A quarter-turn latch in the right end wall holds the door of our tap-off box shut. That wall is 1.5 mm steel sheet, and we need a part inside it that takes the latch's moment.

Measure from the latch's axis, which is square to the wall. The rear wall's inner face lies 195 mm behind it, and the front rim's inner face 71.5 mm in front. Two 50.3 mm holes, centred 64 mm above and below the axis, must stay open. The latch body is M22 with two flats 20 mm apart, facing up and down, and its nut tightens against your part.

The door gasket pushes with 205 N. Taken about the hinges, 205 x 342 / 632 = 111 N of that pulls the latch's hook toward the door. The hook's middle is 61.5 mm inside the wall's outer face. The box hangs indoors and is painted. We build 500 a year, with one of these in each.

The hook's 111 N acts 58 mm from the middle of this strap, so the latch twists the wall with 6.4 Nm. The strap is a flat S235 plate, 260 x 60 x 4 mm, laser-cut and welded inside the wall before painting. It runs almost the full depth, stopping 4 mm from the rear wall and 2.5 mm from the rim, so the moment ends at the wall's held edges and not in the middle of thin sheet.

With 191 of its 260 mm behind the latch, the strap sees up to 4.7 Nm at the hole. There 39.5 mm of width is left: 4700 / (39.5 x 4² / 6) = 45 MPa. A 1.5 mm strip of that width would see seven times as much, above the steel's yield.

The 60 mm width leaves almost 9 mm to each open hole. The latch hole is 22.7 mm across with flats 20.5 mm apart, which keep the body from turning with the key.

CAD program (CadQuery, mm):

```python
"""Latch strap."""

import cadquery as cq

DEPTH = 268
HEAVY = 4
LATCH_Z = 195
LATCH_M = 22
LATCH_FLATS = 20
STRAP_W = 60


def latch_hole():
    """Two flats keep the latch from turning."""
    flats = cq.Workplane("XY").rect(LATCH_FLATS + 0.5, 2 * LATCH_M).extrude(HEAVY)
    return cq.Workplane("XY").circle(LATCH_M / 2 + 0.35).extrude(HEAVY).intersect(flats)


strap = (
    cq.Workplane("XY")
    .center(0, DEPTH / 2 - LATCH_Z)
    .rect(STRAP_W, DEPTH - 2 * 4)
    .extrude(HEAVY)
    .edges("|Z")
    .fillet(4)
    .cut(latch_hole())
)

result = strap
```
